A quadcopter's tilting camera sits in a two-piece case, and this is the rear piece. The tilt axis is x, the camera looks along +z, and the halves meet at z 0, on the axis.

- Front half: outline 24 x 15.4, corners 2.6. Bosses with 1.1 pilots for 1.4 screws at (7.6, 3.1) and (-7.6, -3.1), faces at z 2.0.
- Left bearing: 4.48 bore, from x -15.4 to -16.8. The journal there is shared by both halves, and the camera's cable, a 1 mm bundle, leaves through it.
- Camera module: 9 x 9, back face z 7.1, with a foam pad 3.5 x 8 x 2 stuck on it, long side along y. It must be pressed forward against the front half, squeezing the pad to 1.4.

The case turns 90°, and fixed parts start 8.5 from the axis. The unit is shaken by rotors and hard landings. We make 100,000 a year.

The swing decides the shape. A square box 6.5 deep would have corners √(6.5² + 7.7²) = 10.1 from the axis and would strike. I taper the back to 7.8 high, which keeps every edge within 7.9 of the axis and clears the 8.5.

It is moulded in ABS with 1.1 walls, light and tough enough for a case of this size. Because the seam runs through the tilt axis, I can mould half of the journal here, 4.4 in diameter with half of a 2.2 bore. The bore then needs no side core. A 6.0 shoulder beside the case stiffens the journal and stops 0.2 short of the bearing's cheek.

Two posts at y ±2.2 reach forward to z 5.7 and squeeze the pad to 1.4. The foam takes up the tolerances, so the module sits on the front wall and the seam still closes. The screws run in sunk tubes that meet the front half's bosses at z 2.0.

The screws alone don't line up the two halves well enough. They have 0.1 of play all round in their 1.6 holes, 8.2 from the centre, so at the bearing, 16.1 out, they would let the journal's halves step by 0.1 × 16.1 / 8.2 = 0.2: 4.6 across, which jams in the 4.48 bore. So the shoulder's seam face carries a peg, 0.9 in diameter at its tip and 0.8 high, at x -13.6, y 1.95. I ask the front half's designer for a 0.95 hole for it, 1.0 deep, which leaves 0.37 of wall toward the cable's bore and toward the outside. The step then stays under 0.05, and the journal under 4.45 across.

CAD program (build123d, mm):

```python
"""Camera back."""

import math
from build123d import *

CAMERA_WALL = 1.1
DRAFT = 1.0
SLOPE = math.tan(math.radians(DRAFT))
PLAY = 0.2
CLEAR_D = 1.6
WELL_D, TUBE_D = 3.1, 5.0
SEAT = 1.2
CAMERA_W = 24
CAMERA_H = 15.4
CAMERA_BACK = 6.5
CAMERA_SCREWS = [(7.6, 3.1), (-7.6, -3.1)]
CAMERA_SEAT_Z = 0.8
MODULE_Z = 7.1
MODULE_GAP = 1.4
TRUNNION_D = 4.4
CABLE_BORE = 2.2
CRADLE_X = 15.4
PEG_AT, PEG_D, PEG_H = (-13.6, 1.95), 0.9, 0.8  # enters a 0.95 hole in the front half, 1.0 deep


def oblong(x0, x1, y0, y1, r=0):
    x0, x1 = sorted((x0, x1))
    return [(x0, y0, r), (x1, y0, r), (x1, y1, r), (x0, y1, r)]


def around(x, y, width, length, r=0):
    return oblong(x - width / 2, x + width / 2, y - length / 2, y + length / 2, r)


def moved(corners, inset):
    """The outline with its sides moved inward; inset is a size, or a function of a side's y."""
    sides = []
    for a, b in zip(corners, corners[1:] + corners[:1]):
        way = Vector(b[0] - a[0], b[1] - a[1]).normalized()
        step = inset((a[1] + b[1]) / 2) if callable(inset) else inset
        sides.append((Vector(a[0] - way.Y * step, a[1] + way.X * step), way, step))
    out = []
    for (p, u, step), (q, v, _), (_, _, r) in zip(sides[-1:] + sides[:-1], sides, corners):
        turn = u.cross(v).Z
        point = p + u * ((q - p).cross(v).Z / turn)
        out.append((point.X, point.Y, r and max(r - step * math.copysign(1, turn), 0.3)))
    return out


def ring(corners, z):
    """The closed outline at height z, its corners rounded."""
    points, runs = [Vector(x, y, z) for x, y, _ in corners], []
    for before, here, after, (_, _, r) in zip(points[-1:] + points[:-1], points, points[1:] + points[:1], corners):
        u, v = (before - here).normalized(), (after - here).normalized()
        half = math.radians(u.get_angle(v)) / 2
        reach = r / math.tan(half)
        runs.append((here + u * reach, here + (u + v).normalized() * (r / math.sin(half) - r), here + v * reach, r))
    edges = []
    for (start, middle, end, r), following in zip(runs, runs[1:] + runs[:1]):
        if r:
            edges.append(Edge.make_three_point_arc(start, middle, end))
        edges.append(Edge.make_line(end, following[0]))
    return Wire(edges)


def lofted(*levels):
    """A straight-sided solid through outlines given as (corners, z)."""
    return Solid.make_loft([ring(corners, z) for corners, z in levels], ruled=True)


def post(x, y, d, root, tip, slope=SLOPE * 0.6):
    """A round boss or cored hole of diameter d at z = tip, widening toward z = root."""
    length, plane = abs(tip - root), Plane((x, y, root), x_dir=(1, 0, 0), z_dir=(0, 0, tip - root))
    return Solid.make_cone(d / 2 + length * slope, d / 2, length, plane) if slope else Solid.make_cylinder(d / 2, length, plane)


def bore(x, y, d, z0, z1):
    return post(x, y, d, z0, z1, 0)


def brick(x0, x1, y0, y1, z0, z1):
    return Solid.make_box(abs(x1 - x0), abs(y1 - y0), abs(z1 - z0), Plane((min(x0, x1), min(y0, y1), min(z0, z1))))


def screw_well(x, y, mouth, seat):
    """The counterbore and clearance hole of a screw that comes from z = mouth and bears at z = seat."""
    return [post(x, y, WELL_D, mouth, seat), bore(x, y, CLEAR_D, seat, seat + math.copysign(SEAT + 0.5, seat - mouth))]


CAMERA = around(0, 0, CAMERA_W, CAMERA_H, 2.6)
CHEEK_OUT = CRADLE_X + 1.4


def on_tilt_axis(d, x0, x1):
    return Solid.make_cylinder(d / 2, x1 - x0, Plane.YZ.offset(x0))


def hollow_trunnion(way):
    """The half of the left trunnion that lies on this side of the seam."""
    inner = 0.6 - CAMERA_W / 2
    with BuildPart() as half:
        add([on_tilt_axis(TRUNNION_D + 1.6, PLAY - CRADLE_X, inner), on_tilt_axis(TRUNNION_D, -CHEEK_OUT, inner)])
        add(brick(-20, 0, -9, 9, 0, way * 9), mode=Mode.INTERSECT)
    return half.part


def cable_bore():
    return on_tilt_axis(CABLE_BORE, -CHEEK_OUT - 1, 2 - CAMERA_W / 2)


def camera_wells():
    return [tool for x, y in CAMERA_SCREWS for tool in screw_well(x, y, -CAMERA_BACK - 1, CAMERA_SEAT_Z)]


def camera_back_body(wall):
    back = moved(around(0, 0, CAMERA_W - 1, CAMERA_H - 7.6, 2), wall * 0.7)
    return lofted((back, wall - CAMERA_BACK), (moved(CAMERA, wall + 0.03), wall * 0.3 - 1.5), (moved(CAMERA, wall), 0))


with BuildPart() as tubes:
    add([post(x, y, TUBE_D - 0.2, -CAMERA_BACK, CAMERA_SEAT_Z + SEAT) for x, y in CAMERA_SCREWS])
    add([camera_back_body(CAMERA_WALL / 2), brick(-20, 20, -9, 9, 0, 9)], mode=Mode.INTERSECT)
with BuildPart() as case:
    add([camera_back_body(0), hollow_trunnion(-1)])
    add(camera_back_body(CAMERA_WALL), mode=Mode.SUBTRACT)
    add(tubes.part)
    add(post(*PEG_AT, PEG_D, -0.5, PEG_H))  # on the shoulder's seam face: lines up the journal's halves
    add([post(0, side * 2.2, 1.8, 0.5 - CAMERA_BACK, MODULE_Z - MODULE_GAP) for side in (1, -1)])  # press the module home, through its pad
    add(camera_wells() + [cable_bore()], mode=Mode.SUBTRACT)

result = case.part
```
